Please design the reference gear that production gears are rolled against, without backlash, on a double-flank tester. Datum: arbor axis and shoulder face.

- Arbor: fixed, vertical, 31.745 to 31.748 mm diameter, 25 mm long above a 50 mm shoulder. The gear idles on it and takes the standard bore, 31.750 to 31.755 mm.
- Work gears: 10/12 pitch stub, 20°, 20 to 60 teeth; addendum 2.12 mm, dedendum 2.65 mm, teeth up to 0.1 mm thinner than half the circular pitch. They lie between 1.5 and 17.5 mm above the shoulder.
- Ours: 32 teeth, testing diameter 3.209 in, AGMA 2015-2 grade M2.
- Load: 35 N along the line of centres, up to 60 rpm, at 20 °C with light oil.

It must weigh under 0.8 kg, resist wear through daily use and survive being refinished when worn. We need 100 a year, in small lots.

Flank accuracy about the bore governs this part; 35 N is a light load. I make it a plain ring of high-speed steel M2, hard right through so that it can be reground, though to a smaller testing diameter. At 100 a year it is turned from bar, hobbed, hardened, then ground on bore, faces and teeth.

The testing diameter sets the tooth thickness: 3.990 + 0.229 × tan 20° = 4.073 mm on the pitch circle. Tips stand 1/12 in above the testing circle, at 85.74 mm diameter, and clear the work's roots by about 0.39 mm with the thinnest teeth. The involute starts at 77.5 mm, below the deepest contact. The 5 mm depth keeps the root and its 0.5 mm corners out of mesh.

Width is 19.05 mm. With 0.4 mm tip chamfers, full-height teeth run from 0.4 to 18.65 mm and cover the work. Mass is about 0.7 kg. The 31.75 mm bore has no keyway, since the gear only idles.

CAD program (FreeCAD, mm):

```python
"""Master gear."""

from math import acos, cos, pi, radians, sin, tan
import FreeCAD as App
import Part
from FreeCAD import Vector

IN = 25.4
TEETH = 32
MODULE = IN / 10
ADDENDUM = IN / 12
PRESSURE_ANGLE = 20
TESTING_D = 3.209 * IN
WHOLE_DEPTH = 5
FORM_D = 77.5  # the involute starts here, below the deepest contact of a stub rack
ROOT_FILLET = 0.5
FLANK_STEPS = 10  # divisions of the involute, from its start to the tip
WIDTH = 0.75 * IN
BORE_D = 1.25 * IN  # slips on the tester's standard 1 1/4 in master-gear arbor
TIP_CHAMFER = 0.4
BORE_CHAMFER = 0.3
PITCH_D = TEETH * MODULE
BASE_D = PITCH_D * cos(radians(PRESSURE_ANGLE))
TIP_D = TESTING_D + 2 * ADDENDUM
ROOT_D = TIP_D - 2 * WHOLE_DEPTH
THICKNESS = pi * MODULE / 2 + (TESTING_D - PITCH_D) * tan(radians(PRESSURE_ANGLE))
GAP_WIDTH = pi * MODULE - THICKNESS


def involute(d):
    """Radians that the involute has wound on from the base circle at diameter d."""
    pressure = acos(BASE_D / d)
    return tan(pressure) - pressure


def flank_point(d):
    """The point at diameter d on the +Y flank of the gap that lies on +X."""
    angle = GAP_WIDTH / PITCH_D + involute(d) - involute(PITCH_D)
    return Vector(d / 2 * cos(angle), d / 2 * sin(angle), 0)


def tooth_gap():
    """One gap, on +X: involute flanks that run on straight into a flat root with round corners."""
    rise = (TIP_D - FORM_D) / FLANK_STEPS
    points = [flank_point(FORM_D + step * rise) for step in range(FLANK_STEPS + 2)]
    curve = Part.BSplineCurve()
    curve.interpolate(points)
    flank = curve.toShape()
    foot, slope = points[0], flank.tangentAt(flank.FirstParameter)
    corner = foot - slope * ((foot.x - ROOT_D / 2) / slope.x)
    side = Part.LineSegment(corner, foot).toShape()
    root, tip = [
        Part.LineSegment(end, Vector(end.x, -end.y, 0)).toShape() for end in (corner, points[-1])
    ]
    other_flank, other_side = [
        e.mirror(Vector(0, 0, 0), Vector(0, 1, 0)) for e in (flank, side)
    ]
    profile = Part.Face(Part.Wire([side, flank, tip, other_flank, other_side, root]))
    gap = profile.extrude(Vector(0, 0, WIDTH))
    root_edges = [
        e for e in gap.Edges
        if abs(e.Length - WIDTH) < 1e-3 and abs(e.CenterOfMass.x - ROOT_D / 2) < 1e-3
    ]
    return gap.makeFillet(ROOT_FILLET, root_edges)


def circles(shape, radius):
    """The circular edges of the given radius."""
    return [
        e for e in shape.Edges
        if isinstance(e.Curve, Part.Circle) and abs(e.Curve.Radius - radius) < 1e-3
    ]


gap = tooth_gap()

# Ring: the gear idles on its arbor, so the bore has no keyway
gear = Part.makeCylinder(TIP_D / 2, WIDTH).cut(Part.makeCylinder(BORE_D / 2, WIDTH))

# The lower face seats on the arbor's shoulder, flat and chamfered like the upper
gear = gear.makeChamfer(BORE_CHAMFER, circles(gear, BORE_D / 2))
gear = gear.makeChamfer(TIP_CHAMFER, circles(gear, TIP_D / 2))

# Teeth
gaps = [gap.rotated(Vector(0, 0, 0), Vector(0, 0, 1), i * 360 / TEETH) for i in range(TEETH)]
gear = gear.cut(gaps)

result = gear
Part.show(result)
```
